A hollow shaft must turn a wafer holder at 60 rpm in ultra-high vacuum, without grease, round a fixed central stem; it transmits 1 N m and carries about 2 kg. Heights count from its lower end: a plate 5 mm thick with a 58 mm bore sits at 0, two 40 × 52 × 7 mm bearings at 133 to 140 and 188 to 195, and a gear wheel 8 mm wide with a 58 mm bore at 187 to 195, whose pinion leaves 47 mm of radius free. Inside, below the lower bearing, are nuts 49 mm across and a stop collar 46 mm across, whose radial M4 set screw, at height 95 with the shaft raised, must be reachable from outside; we build eight a year.

Eight shafts a year are turned from hollow bar, in 316L, which is clean in vacuum and welds to plate and wheel. Torque sets no size: at the thinnest end, 1,000 N mm / 11,350 mm³ is 0.1 MPa. Bearings and fits shape the part.

It is 195 mm long and 62 mm across. Both ends step down to just under 58 mm, so that plate and wheel sit against shoulders.

The shaft hangs on the lower bearing: a shoulder at 140 mm, where the bore narrows from 52 to 49 mm, rests on its outer ring. The upper seat is 7.2 mm deep for a 7 mm ring. That 0.2 mm lets the upper bearing float, so heat cannot wedge the pair. Each seat is bored in one holding with the outside of its end, which keeps wheel and bearing concentric.

Below the lower seat the bore opens to 53 mm, so that the bearing slides up freely to its seat; nuts and collar clear it too. Two opposite 8 mm windows at 95 mm let a key reach the collar's screw.

CAD program (CadQuery, mm):

```python
"""Rotor."""

import cadquery as cq

RUN = 0.1
WELD_FIT = 0.1
LIFT_STROKE = 25
WHEEL_SEAT = 58
BEARING = (40, 52, 7)
BEARING_Z = (1423, 1478)
BEARING_FLOAT = 0.2
ROTOR_D, ROTOR_Z, ROTOR_FLANGE_T, GEAR_W = 62, 1290, 5, 8
RING_NUTS, RING_NUT_T = 2, 4  # the second locks the first
YOKE_THREAD_L = RING_NUTS * RING_NUT_T
ROTOR_TOP, COLLAR_Z = BEARING_Z[1] + BEARING[2], BEARING_Z[0] - YOKE_THREAD_L - LIFT_STROKE
ROTOR_WINDOW = 8
COLLAR_T = 10

top = ROTOR_TOP - ROTOR_Z
window = (
    cq.Workplane("YZ", origin=(0, 0, COLLAR_Z - COLLAR_T / 2 - ROTOR_Z))
    .circle(ROTOR_WINDOW / 2)
    .extrude(ROTOR_D, both=True)
)
rotor = (
    cq.Workplane("XY")
    .circle((WHEEL_SEAT - WELD_FIT) / 2)
    .extrude(ROTOR_FLANGE_T)
    .faces(">Z")
    .workplane()
    .circle(ROTOR_D / 2)
    .extrude(top - GEAR_W - ROTOR_FLANGE_T)
    .faces(">Z")
    .workplane()
    .circle((WHEEL_SEAT - RUN / 2) / 2)
    .extrude(GEAR_W)
    .cut(window)  # reaches the stop collar's screw
    .faces(">Z")
    .workplane()
    .hole(BEARING[1] - 3)
    .faces(">Z")
    .workplane()
    .hole(BEARING[1], BEARING[2] + BEARING_FLOAT)
    .faces("<Z")
    .workplane()
    .hole(BEARING[1], BEARING_Z[0] + BEARING[2] - ROTOR_Z)
    .faces("<Z")
    .workplane()
    .hole(BEARING[1] + 1, BEARING_Z[0] - ROTOR_Z)
)

result = rotor
```
